A drone lands on two skids, each held by two legs. Count from the skid's middle. The legs end in tees, 40 long with a 16.4 bore, centred at 105 fore and aft. A 3 mm spring pin fixes each tee at 119, crossing the skid 15.5° off level.

Soft foam sleeves, 85 long with a 15 bore, are stretched over both ends and touch the ground. The skid has to slide through both tees in assembly.

A hard landing puts 392 N on each sleeve, perhaps at its very end. On a stone, one sleeve may take both shares. The skid must stay straight. Grass, mud and fungicide are normal.

Tees and sleeves set the outside at 16, plain from end to end, so the skid slides through. Half the length has to hold 105 + 20 for the tee and 85 for the sleeve, 210 in all. I saw it to 450, which leaves 15 mm bare between tee and sleeve.

The worst section is at the tee's outer mouth, 100 mm from the skid's end. With 392 N there a 2 mm wall sees 143 MPa. If one sleeve takes 785 N on a stone, it is 286 MPa. That would bend 6061, which yields at about 276; 7075-T6 holds to about 500. Bare, it would pit under copper fungicide, so I have it black anodised after sawing and drilling.

The two 3 mm pin holes cross nearly level, close to the neutral axis of this bending, and lie inside the tees.

The model, in CadQuery:

```python
"""Skid. z runs along it from one end, so its middle is at z = 225; the pins cross along x."""

import cadquery as cq

SKID_L = 450
LEG_Y = 105
LEG_D = 16
LEG_WALL = 2
SPRING_PIN_D = 3
SKID_PIN_Y = 14


def make_tube(d, wall, length):
    return cq.Workplane("XY").circle(d / 2).circle(d / 2 - wall).extrude(length)


pins = (
    cq.Workplane("YZ")
    .pushPoints([(0, SKID_L / 2 + s * (LEG_Y + SKID_PIN_Y)) for s in (1, -1)])
    .circle(SPRING_PIN_D / 2)
    .extrude(LEG_D, both=True)
)

skid = make_tube(LEG_D, LEG_WALL, SKID_L).cut(pins)

result = skid
```
